- Carries one motor of a racing quadcopter. One shape must serve all four corners, turned or flipped over.
- Datum: middle of the craft, x right, y to the nose, mm; front right corner.
- Motor axis at (97.5, 66.5). Its base is 27 across, with M3 holes on a 16 x 19 cross at 45° to a line 7.5° off x. Flipping the arm swaps the two diagonals. The shaft end, with a clip 6 across, reaches 2 below the motor's face.
- Two plates clamp the root as far out as x = 28.5, with M3 screws at (23.5, 45), (18, 54.5) and (24, 60.5).
- A screw head 5.7 across stands between the plates at (15.25, 40.25).
- A flat cable bundle, 9 wide, runs along the top and needs tying near x = 33.5 with a tie 2.5 x 1.
- The motor pulls up with 7.4 N and may rise 0.5 at most.
- Crashes on grass; no conductive dust in the workshop. 4,000 a year.

Stiffness sets the thickness. From the clamp's edge to the motor is 69 mm. In phenolic laminate, 6 mm thick and about 18 mm wide, the arm gives 22 N/mm and rises 0.34 mm at 7.4 N. At 4 mm it would rise 1.1 mm. Carbon would be stiffer, but its dust is ruled out.

The root is wide enough to spread the three screws. The arm then narrows to about 18 mm at x = 41, where the stress is highest: 7.4 x 57 / 108 = 4 MPa. Its neck near the motor is about 14.5 mm.

Four equal radial slots take the motor screws at 8 or 9.5 mm from the axis, so the cross fits whichever way up the arm lies. An 8 mm hole clears the shaft's clip. A 5 x 2.4 mm slot passes the cable tie, which loops round the arm's outer edge.

The arm is routed flat, with outline corners rounded to 2 mm.

CAD program (build123d, mm):

```python
"""Arm. Its origin is the middle of the frame."""

from build123d import *

MOTOR_X, MOTOR_Y = 97.5, 66.5
ARM_T = 6
M3_CLEAR = 3.2
ARM_INNER = [(20, 39.5), (27, 39.5), (37.5, 44.3), (41, 49.7), (73, 56), (77.5, 56), (82, 52.8), (95, 54)]
ARM_OUTER = [(92, 78), (84, 72), (56, 68.6), (49, 69.3), (37, 67), (31.5, 67), (26.5, 69.5)]
ARM_ROOT = [(12, 55), (12, 51.5), (17, 50.5)]
ARM_SCREWS = [(23.5, 45), (18, 54.5), (24, 60.5)]
ARM_ANGLE, PAD_R, CLIP_HOLE = 7.5, 14, 8
MOTOR_HOLES = (16, 19)  # 22-size motor mount: four M3 on a 16 x 19 cross
TIE_X = 33.5
TIE_Y = 54
TIE_SLOT_L, TIE_SLOT_W = 5, 2.4

with BuildPart() as arm:
    with BuildSketch() as outline:
        with BuildLine():
            Polyline(ARM_OUTER + ARM_ROOT + ARM_INNER, close=True)
        make_face()
        with Locations((MOTOR_X, MOTOR_Y)):
            Circle(PAD_R)
        fillet(outline.vertices().filter_by(lambda v: v.X < MOTOR_X), 2)
        with Locations((MOTOR_X, MOTOR_Y)):
            with PolarLocations(sum(MOTOR_HOLES) / 4, 4, ARM_ANGLE + 45):
                SlotCenterToCenter((MOTOR_HOLES[1] - MOTOR_HOLES[0]) / 2, M3_CLEAR, mode=Mode.SUBTRACT)
        with Locations((TIE_X, TIE_Y)):
            SlotOverall(TIE_SLOT_L, TIE_SLOT_W, mode=Mode.SUBTRACT)
    extrude(amount=ARM_T)
    with Locations((MOTOR_X, MOTOR_Y)):
        Hole(CLIP_HOLE / 2)
    with Locations(ARM_SCREWS):
        Hole(M3_CLEAR / 2)

result = arm.part
```
